This door covers the front of a 440 mm wide server case, lets 44 l/s of air in, and swings down to level. Datum: middle of the case's lower front edge, y to the rear.

- Room: x within 220 either way, z from 30 to 221, y from 0 to 11, where the front wall's flanges begin; these reach x = 219.5.
- Pivot pins at y = 5.5, z = 38 and stay pins at y = 5.5, z = 179, in both sides. Pins have 3 mm shanks and may not stand out of the side.
- A handle's rim, 92 wide at the top, 26 high, sides at 60 degrees, comes through at z = 193. Its plate behind is 142 x 51.
- A filter, 423 x 182, lies against the inside.
- Load: 50 N on the open door's edge, which pulls 50 N in each stay.

Make 4,000 a year.

One folded sheet does it: 1.0 mm DC01 steel, turret-punched, with flanges about 10 deep on all four sides for stiffness. Powder covers it, so it needs no zinc.

The air field is a lattice of triangles at 9.6 mm. Most have 6.2 mm sides, which opens (6.2 / 9.6)² = 42% and leaves 2 mm webs. They shrink to 5 and 3.8 toward the lower corners. A trapezoid round the handle stays unpierced, because the handle's plate would block most of it anyway. The window for the rim has 0.3 mm of play all round.

The filter sets the field's width. One more column on each side, centred 211.2 from the middle, would reach 214.3, while the filter ends at 211.5, so up to 2.8 mm of each triangle would let dust in past the filter's edge. The last column is therefore centred at 206.4 (`FIELD_STEPS` = 43), and the field ends at 209.5.

The pin holes are 3.1, countersunk to 4.1, so that the shanks are peened flush with the sides.

The lower corners decide whether the door opens. A square corner on the side flange would swing at 6.0 mm from the pivot, and the front wall's edge is only 5.5 behind it. A 2 mm chamfer brings the sweep down to 4.9.

The part in CadQuery (millimetres):

```python
"""Door."""

from math import cos, radians, sin, sqrt, tan
import cadquery as cq

WIDTH = 440
HEIGHT = 220
T = 1  # sheet thickness and inside bend radius
R = 2 * T  # outside bend radius
SIDE = WIDTH / 2
INNER = SIDE - T
STAKE_SINK = (4.1, 90, 3.1)
DOOR_Z = 32
DOOR_DEPTH = 10
PIVOT_Y = 5.5
PIVOT_Z = 38
STAY_Z = 179
LATTICE, TRIANGLES, FIELD_Z, FIELD_ROWS, FIELD_STEPS = 9.6, (3.8, 5, 6.2), 38.4, 21, 43  # the field ends within the filter's edge
ROW = LATTICE * sqrt(3) / 2
SLANT = tan(radians(30))
PLAIN_Z, PLAIN_HALF, CORNER_HALF = FIELD_Z + 14 * ROW, 4.5 * LATTICE, 19.5 * LATTICE  # foot of the plain trapezoid; of the field
HANDLE_Z = 193
HANDLE_RIM = (92, 26)
AFT = (0, 1, 0)


def block(x, y, z):
    """A box between two values of x, y and z."""
    size = [abs(b - a) for a, b in (x, y, z)]
    return cq.Workplane("XY").box(*size).translate((sum(x) / 2, sum(y) / 2, sum(z) / 2))


def fold(axis, outer, inner):
    """A channel of sheet, open to the rear, with its two bends along the axis."""
    bends = f"|{axis} and <Y"
    return block(*outer).edges(bends).fillet(R).cut(block(*inner).edges(bends).fillet(T))


def polygon(x, z, radius, sides, turn=90):
    angles = [radians(turn + k * 360 / sides) for k in range(sides)]
    return [(x + radius * cos(a), z + radius * sin(a)) for a in angles]


def perforate(body, outlines):
    """Replaces the flat front, up to its bends, by a panel with the outlines as openings."""
    front = body.faces("<Y").val()
    openings = [cq.Wire.makePolygon([cq.Vector(x, 0, z) for x, z in points], close=True) for points in outlines]
    panel = cq.Solid.extrudeLinear(front.outerWire(), openings, cq.Vector(0, T, 0))

    def within(face):
        """Whether a face of the panel is not on its outer rim."""
        c = face.Center()
        return abs(c.x) < INNER - R and DOOR_Z + R + T < c.z < HEIGHT - R - T

    # the two sides of the flat front are by far the largest faces
    limit = front.Area() / 2
    faces = [f for f in body.faces().vals() if f.Area() < limit]
    faces += [f for f in panel.Faces() if within(f)]
    return cq.Workplane(obj=cq.Solid.makeSolid(cq.Shell.makeShell(faces)))


def trapezoid(width, height, z):
    """Wide above, with sides at 60 degrees."""
    top, foot = width / 2, width / 2 - height * SLANT
    return [(-foot, z - height / 2), (foot, z - height / 2), (top, z + height / 2), (-top, z + height / 2)]


def door_triangles():
    """Rows of triangles that point up and down in turn, and shrink toward the lower corners."""
    outlines = []
    for j in range(FIELD_ROWS):
        for i in range(-FIELD_STEPS, FIELD_STEPS + 1):
            up = (i + j) % 2 == 0
            x, z = i * LATTICE / 2, FIELD_Z + (j + (1 if up else 2) / 3) * ROW
            inside = CORNER_HALF + (z - FIELD_Z) * SLANT - abs(x)
            if inside > 0 and not (z > PLAIN_Z and abs(x) < PLAIN_HALF + (z - PLAIN_Z) * SLANT):
                side = TRIANGLES[(inside > LATTICE) + (inside > 3 * LATTICE)]
                outlines.append(polygon(x, z, side / sqrt(3), 3, 90 if up else 270))
    return outlines


# front with its top and bottom flanges; the bottom one is shorter
span = (R - SIDE, SIDE - R)
door = fold(
    "X",
    (span, (0, DOOR_DEPTH), (DOOR_Z, HEIGHT)),
    (span, (T, DOOR_DEPTH), (DOOR_Z + T, HEIGHT - T)),
).cut(block(span, (DOOR_DEPTH - T, DOOR_DEPTH), (DOOR_Z, DOOR_Z + T)))

# side flanges
span = (DOOR_Z + R, HEIGHT - R)
door = door.union(
    fold(
        "Z",
        ((-SIDE, SIDE), (0, DOOR_DEPTH), span),
        ((-INNER, INNER), (T, DOOR_DEPTH), span),
    )
)
for s in (-1, 1):
    door = door.union(block((s * INNER, s * SIDE), (R, DOOR_DEPTH), (HEIGHT - R, HEIGHT)))
    door = door.cut(block((s * (INNER - R), s * SIDE), (0, DOOR_DEPTH), (DOOR_Z, DOOR_Z + R)))
door = door.edges("|X and >Y").edges("<Z").chamfer(2)  # swings past the frame

# countersunk holes for the pins
for s in (-1, 1):
    flank = cq.Workplane(cq.Plane(origin=(s * SIDE, 0, 0), xDir=AFT, normal=(s, 0, 0)))
    door = (
        door.copyWorkplane(flank)
        .pushPoints([(PIVOT_Y, s * PIVOT_Z), (PIVOT_Y, s * STAY_Z)])
        .cskHole(STAKE_SINK[2], STAKE_SINK[0], STAKE_SINK[1], depth=T)
    )

# handle opening and field of triangles
handle = trapezoid(HANDLE_RIM[0] + 1, HANDLE_RIM[1] + 0.6, HANDLE_Z)
door = perforate(door, [handle] + door_triangles())

result = door
```
